This part closes the open side of a blower and lets 6.3 l/s of air in along the axis. The blades of the 62 mm wheel begin at 22.8 mm radius and run 0.7 mm inside the housing's rim. From the axis, M2.5 threads wait at (−23.8, −39), (29, −40.2), (29.3, 41.8) and (−29.3, 41.8), for 90° countersunk screws with 4 mm heads. The housing's walls leave up to 24 mm between the inlet's edge and the nearest support. A chassis cover lies only about 3 mm above, so nothing may stand up into the air's way. Someone's thumb may press on it with 50 N, and it mustn't touch the wheel. Plan for 20,000 a year.

Stiffness in little height decides this part. I take aluminium 5052-H32, 1.5 mm thick, pierced and blanked. The thumb sets the thickness.

For the thumb I treat the plate as a ring, free at its 47 mm hole and resting unclamped on the housing's wall, about 90 mm across. At 1.2 mm thick its stiffness would be 70,000 · 1.2³/(12 · 0.91) = 11,100 N·mm. Spread evenly round the hole, 50 N would bend it 0.2 · 50/(π · 47) · 45³/11,100 = 0.56 mm. A thumb presses on one side only, which makes that about half as much again, some 0.85 mm. The blades are 0.7 mm away, so a 1.2 mm plate could rub on the wheel. This one is 1.5 mm thick, with the extra 0.3 mm on the outside. It bends 0.85 · (1.2/1.5)³ = 0.44 mm, at about 90 MPa, and leaves about 2.7 mm to the chassis cover. That is an estimate to test, and a much harder push would rub.

The inlet is 47 mm across, 1.4 mm more than the circle where the blades begin. The plate therefore covers nearly their whole length, and little air can slip back out past their ends.

The four screw holes are countersunk to 4.1 mm, so the heads lie flush and leave the gap above free. The outline follows the housing's, 0.7 mm inside it.

The part in CadQuery (millimetres):

```python
"""Inlet plate, drawn with its outer face down at z = 0 and the wheel above it; the blower's axis is at the origin."""

import math

import cadquery as cq

SINK_D = 4.1
SINK_HOLE = 3.2
HOUSING_WALL = 1.5
HOUSING_R = 3
HOUSING_SIDE, HOUSING_FRONT, HOUSING_BACK = 33, -44.2, 45.5
FRONT_SLANT, FRONT_R = ((-24, -40.6), (12, HOUSING_FRONT)), 150
LOBE_AT = (32.3, -27)
LOBE_R = 8
SCROLL_R = 33.4
SCROLL_STEP = 4.8
HOOD = [(37, 27), (HOUSING_SIDE, 35), (HOUSING_SIDE, HOUSING_BACK), (-HOUSING_SIDE, HOUSING_BACK)]
LID_SCREWS = [(-23.8, -39), (29, -40.2), (29.3, 41.8), (-29.3, 41.8)]
BOSS_R = 3.6
LID_T, LID_INSET, INLET_D = 1.5, 0.7, 47


def corners(wire):
    """The vertices at which the outline turns sharply."""
    edges = wire.Edges()

    def ways(v):
        return [e.tangentAt(t) for e in edges for t in (0, 1) if (e.positionAt(t) - v.Center()).Length < 1e-4]

    return [v for v in wire.Vertices() if ways(v)[0].cross(ways(v)[1]).Length > 0.01]


def span(x0, y0, x1, y1):
    """A rectangular block from corner to corner."""
    return cq.Workplane().moveTo((x0 + x1) / 2, (y0 + y1) / 2).rect(x1 - x0, y1 - y0).extrude(LID_T)


def scroll(grow=0.0):
    """A spiral of four quarter circles, from the tongue round to the hood."""
    x, y = SCROLL_STEP / 2, SCROLL_R + grow - SCROLL_STEP / 2
    way = (1, 0)
    spiral = cq.Workplane().moveTo(x, y)
    for quarter in range(4):
        r = SCROLL_R + grow + quarter * SCROLL_STEP
        right = (way[1], -way[0])
        cx, cy = x + r * right[0], y + r * right[1]
        middle = (
            cx + r * (way[0] - right[0]) / math.sqrt(2),
            cy + r * (way[1] - right[1]) / math.sqrt(2),
        )
        x, y = cx + r * way[0], cy + r * way[1]
        spiral = spiral.threePointArc(middle, (x, y))
        way = right
    return (
        spiral.close()
        .extrude(LID_T)
        .cut(span(2 * HOUSING_WALL - HOUSING_SIDE, SCROLL_R, HOUSING_SIDE, 2 * SCROLL_R))  # the hood takes over
    )


def hood(front):
    """The straight-sided back of the housing."""
    points = [(HOOD[0][0], front), *HOOD, (-HOUSING_SIDE, front)]
    return cq.Workplane().polyline(points).close().extrude(LID_T)


def housing_outline():
    """The rounded outline of the housing, as a wire."""
    (x0, y0), (x1, y1) = FRONT_SLANT
    slant = math.atan2(y0 - y1, x1 - x0)
    reach = FRONT_R * math.tan(slant / 2)  # from the corner to either end of its rounding
    front = (
        cq.Workplane()
        .moveTo(x0, y0)
        .lineTo(x1 - reach * math.cos(slant), y1 + reach * math.sin(slant))
        .tangentArcPoint((x1 + reach, y1), relative=False)
        .lineTo(HOUSING_SIDE, HOUSING_FRONT)
        .lineTo(HOUSING_SIDE, 0)
        .lineTo(-HOUSING_SIDE, 0)
        .close()
        .extrude(LID_T)
    )
    lobe = cq.Workplane().moveTo(*LOBE_AT).circle(LOBE_R).extrude(LID_T)
    boss = cq.Workplane().moveTo(*LID_SCREWS[0]).circle(BOSS_R).extrude(LID_T)
    plan = scroll(HOUSING_WALL).union(hood(0)).union(front).union(lobe).union(boss)
    outline = plan.faces("<Z").val().outerWire()
    return outline.fillet2D(HOUSING_R, corners(outline))


plate = (
    cq.Workplane()
    .newObject(housing_outline().offset2D(-LID_INSET))
    .toPending()
    .extrude(LID_T)
    .cut(cq.Workplane().circle(INLET_D / 2).extrude(LID_T))
)

# the screws are sunk from below, where the local y axis is flipped
result = (
    plate.transformed(rotate=(180, 0, 0))
    .pushPoints([(x, -y) for x, y in LID_SCREWS])
    .cskHole(SINK_HOLE, SINK_D, 90)
)
```
